This fan pushes a 102 g toy car along the floor. Datum: the free end of the motor shaft, forward being away from the motor.

- Shaft: smooth, 2 mm, standing 11.8 out of the motor's front. A nose 6.15 across and 1.6 high surrounds it there.
- Pressed on by a child at under 100 N, with the shaft's tail on a table. It must stop at the shaft's end and not slip.
- Turns clockwise seen from the front and blows forward.
- The motor gives 0.8 mN m at 7,900 rpm; at least 0.06 N of thrust is wanted.
- The deck lies 38 below the axis. A plate may stand 28 ahead of the datum.
- There is no guard, so blades must bend, not splinter, when touched or dropped.
- 50,000 a year.

Blades that give way call for a tough, flexible plastic, so the fan is moulded in red PP, with the sprue on the hub's dome to fill all four blades alike.

A 55 mm disc clears the deck by 10.5. The motor's 0.66 W could ideally give (2 x 1.2 x 0.00238 x 0.66²)^(1/3) = 0.14 N through it. I count on half, 0.07 N, to be measured. The blades are set at about 21 degrees at the hub and 14 at the tip, and thin from 1.1 to 0.8.

The hub is a cup with 1 mm walls, open toward the motor, round a 4.6 mm boss. Its bore guides the shaft, then grips at 1.95 over the last 3 mm, where the shaft also crushes three small ribs. Beyond that the bore narrows to 1.5, which is the stop. Thrust pushes the fan onto the shaft, so the grip mainly has to carry torque. The boss ends 5.1 short of the motor's nose.

The part in FreeCAD (millimetres):

```python
"""Propeller. The cup opens toward -z; turning left-handed about z, it blows toward +z.

The cup's rim lies on z = 0, the shaft's free end (the brief's datum) at z = PROP_SEAT = 2.8; forward is +z.
MOTOR_X and PROP_X place the motor's front and the cup's rim along the car.
"""

import math
import FreeCAD as App
import Part
from FreeCAD import Vector

DRAFT = 1
PUSH_BORE, PUSH_GRIP_L, BORE_GUIDE, BORE_MOUTH, BORE_LEAD = 1.95, 3, 2.05, 2.15, 0.3
MOTOR_X = -29.5
SHAFT_OUT = 11.8
PROP_X = -20.5
PROP_R, BLADES = 27.5, 4
CUP_R, CUP_WALL, CUP_H, CUP_BLEND = 7.2, 1, 5.5, 0.25
DOME_H = 1.8
BOSS_D, BOSS_OUT = 4.6, 2.3
PROP_CORE = 1.5  # the bore is cored beyond its shoulder
BORE_RIBS, BORE_RIB_R, BORE_RIB_CREST, BORE_RIB_LEAD = 3, 0.25, 1.8, 1  # ribs in the bore that the smooth shaft crushes
PROP_SEAT = MOTOR_X + SHAFT_OUT - PROP_X
BLADE_ROOT_T, BLADE_TIP_T = 1.1, 0.8
BLADE_EDGE = [(6.7, -33), (13, -33), (19, -36), (23.5, -35), (26.7, -21), (PROP_R, 0), (26.7, 19), (23.5, 29), (19, 32), (13, 35), (6.7, 38)]
BLADE_PITCH = [(-40, 0.8, -0.2), (-20, 1, 0.5), (0, 1.6, 2.4), (20, 2.8, 5.4), (40, 4.6, 9.5)]
ORIGIN, AXIS = Vector(0, 0, 0), Vector(0, 0, 1)


def polar(r, angle, z=0):
    return Vector(r * math.cos(math.radians(angle)), r * math.sin(math.radians(angle)), z)


def lean(height):
    return height * math.tan(math.radians(DRAFT))


def push_on_bore(mouth, floor):
    """Half a section of a push-on bore along +z, from its mouth to where the shaft bottoms."""
    grip = floor - BORE_LEAD - PUSH_GRIP_L
    return [Vector(BORE_MOUTH / 2 + BORE_LEAD, 0, mouth), Vector(BORE_MOUTH / 2, 0, mouth + BORE_LEAD),
            Vector(BORE_GUIDE / 2, 0, grip - BORE_LEAD), Vector(PUSH_BORE / 2, 0, grip), Vector(PUSH_BORE / 2, 0, floor)]


def blade_height(row, r):
    """Height of the blade's middle at radius r, on one row of BLADE_PITCH."""
    _, root, tip = row
    return root + (tip - root) * (r - CUP_R) / (PROP_R - CUP_R)


def dome_centre(start, end):
    """Centre of the arc that leaves start level and drops to end."""
    run, drop = end.x - start.x, start.z - end.z
    return start - Vector(0, 0, (run ** 2 + drop ** 2) / (2 * drop))


def short_arc(centre, start, end):
    middle = (start + end - centre * 2).normalize() * (start - centre).Length
    return Part.Arc(start, centre + middle, end).toShape()


def dome_blend(corner, foot, side, centre, radius):
    """Centre of the blend under the dome, and where it meets the wall and the dome; side is +1 with the wall on its left."""
    along = (foot - corner).normalize()
    offset = corner + Vector(-along.z, 0, along.x) * (side * CUP_BLEND) - centre
    reach = offset.dot(along)
    t = -reach - math.sqrt(reach ** 2 - offset.dot(offset) + (radius - CUP_BLEND) ** 2)
    from_centre = offset + along * t
    middle = centre + from_centre
    return middle, corner + along * t, centre + from_centre.normalize() * radius


inner, outer = CUP_R - CUP_WALL, PROP_R + 1

# blade
sections = []
for row in BLADE_PITCH:
    angle = row[0]
    root, tip = blade_height(row, inner), blade_height(row, outer)
    corners = [polar(inner, angle, root - BLADE_ROOT_T / 2), polar(outer, angle, tip - BLADE_TIP_T / 2),
               polar(outer, angle, tip + BLADE_TIP_T / 2), polar(inner, angle, root + BLADE_ROOT_T / 2)]
    sections.append(Part.makePolygon(corners + corners[:1]))
blade = Part.makeLoft(sections, True, False, False, 8)

edge = Part.BSplineCurve()
edge.interpolate([polar(*point) for point in BLADE_EDGE])
root_middle = polar(BLADE_EDGE[0][0], (BLADE_EDGE[0][1] + BLADE_EDGE[-1][1]) / 2)
root_arc = Part.Arc(edge.EndPoint, root_middle, edge.StartPoint)
outline = Part.Face(Part.Wire([edge.toShape(), root_arc.toShape()]))
blade = blade.common(outline.extrude(AXIS * (2 * CUP_H)).fuse(outline.extrude(AXIS * (-2 * CUP_H))))

# hub
top, slope = CUP_H + DOME_H, lean(CUP_H)
boss_root, cup_root = Vector(BOSS_D / 2 + slope, 0, top - CUP_WALL), Vector(inner - slope, 0, CUP_H - CUP_WALL / 2)
boss_end, cup_rim = Vector(BOSS_D / 2, 0, -BOSS_OUT), Vector(inner, 0, 0)
dome_start, dome_end = Vector(BOSS_D / 2, 0, top), Vector(CUP_R - slope, 0, CUP_H)

under = dome_centre(boss_root, cup_root)
under_r = (boss_root - under).Length
boss_blend, boss_wall, boss_dome = dome_blend(boss_root, boss_end, 1, under, under_r)
cup_blend, cup_wall, cup_dome = dome_blend(cup_root, cup_rim, -1, under, under_r)

cup_side = Part.makePolygon([dome_end, Vector(CUP_R, 0, 0), cup_rim, cup_wall])
boss_side = Part.makePolygon(
    [boss_wall, boss_end] + push_on_bore(-BOSS_OUT, PROP_SEAT)
    + [Vector(PROP_CORE / 2, 0, PROP_SEAT), Vector(PROP_CORE / 2 - slope, 0, top - CUP_WALL),
       Vector(0, 0, top - CUP_WALL), Vector(0, 0, top), dome_start])
profile = Part.Wire(
    cup_side.Edges
    + [short_arc(cup_blend, cup_wall, cup_dome),
       short_arc(under, cup_dome, boss_dome),
       short_arc(boss_blend, boss_dome, boss_wall)]
    + boss_side.Edges
    + [short_arc(dome_centre(dome_start, dome_end), dome_start, dome_end)])
hub = Part.Face(profile).revolve(ORIGIN, AXIS, 360)
rim_edges = [e for e in hub.Edges if all(abs(v.Z) < 1e-6 for v in e.Vertexes)]
hub = hub.makeFillet(CUP_BLEND, rim_edges)

rib_start = PROP_SEAT - PUSH_GRIP_L
ribs = []
for i in range(BORE_RIBS):
    angle = i * 360 / BORE_RIBS
    rib_r = BORE_RIB_CREST / 2 + BORE_RIB_R
    ribs.append(Part.makeCone(BORE_RIB_R / 2, BORE_RIB_R, BORE_RIB_LEAD, polar(rib_r, angle, rib_start)))
    ribs.append(Part.makeCylinder(BORE_RIB_R, PUSH_GRIP_L, polar(rib_r, angle, rib_start + BORE_RIB_LEAD)))

blades = [blade.rotated(ORIGIN, AXIS, i * 360 / BLADES) for i in range(BLADES)]

result = hub.multiFuse(ribs).removeSplitter().multiFuse(blades).removeSplitter()
Part.show(result)
```
